Until a servo motor is wired up, something must keep dirt and knocks off its power receptacle. It is pulled off by hand, often with gloves, and thrown away or kept for the next transport.

Datum: the receptacle's open rim, z outward; mm.

- Barrel: diameter 34.9, with a fine coupling thread outside that must not be damaged.
- Free length of the barrel: 19.5, down to a collar.
- A second receptacle stands 53 away, with its own cover 35.5 across.
- It must stay on during transport and need no tool.
- It should be seen at once and come off before wiring: the motor's supply plugs in here, and the plug cannot go on over it.
- Storage and transport only: no load, no heat from running.
- 1,500 a year, at a cost of cents.

A soft plastic can grip a thread without marking it, so the cap is injection moulded in LDPE, coloured red to be noticed.

The grip is tightest near the closed end, where the inside is 34.5 mm over about 3 mm of length, 0.4 mm less than the barrel. That stretches the plastic by about 1%, enough to hold and easy to pull off. From there the inside widens slowly to 35.2 mm, and at the mouth it flares to 36.2 mm, so the cap finds the barrel by itself, slides on freely for about 6 mm and then tightens.

The cap is 17 mm high and stops 3.7 mm short of the collar. The skirt is about 1.5 mm thick, with a small bead that stiffens its mouth. The top carries a rim of 42.5 mm, which stands out more than 2 mm all round for gloved fingers and keeps 14 mm from the neighbouring cover.

CAD program (CadQuery, mm):

```python
"""Power cap."""

import cadquery as cq

EDGE = 0.5
POWER = dict(barrel=34.9, rim=42.5)
CAP_H, CAP_WALL, CAP_TOP, CAP_BEAD = 17, 1.5, 1.2, 0.5
CAP_GRIP = 0.4


def cap_outside(socket):
    """A cap's outer outline: a bead at the mouth and a pull rim on top. The inside of its top is z = 0."""
    d, mouth = socket["barrel"] + 2 * CAP_WALL, CAP_TOP - CAP_H
    return [(d + 2 * CAP_BEAD, mouth), (d + 2 * CAP_BEAD, mouth + 1), (d, mouth + 2), (d, -1), (d + 2, 0), (socket["rim"], 0), (socket["rim"], CAP_TOP)]


def cap_inside(socket):
    """A cap's inner outline: a flared mouth, and a band that grips the barrel."""
    d, mouth = socket["barrel"] - CAP_GRIP, CAP_TOP - CAP_H
    return [(d - 1, 0), (d, -EDGE), (d, -3.4), (d + 0.7, mouth + 1), (d + 1.7, mouth)]


socket = POWER

points = [*cap_outside(socket), (0, CAP_TOP), (0, 0), *cap_inside(socket)]

result = (
    cq.Workplane("XZ")
    .polyline([(d / 2, z) for d, z in points])
    .close()
    .revolve(360, (0, 0), (0, 1))
)
```
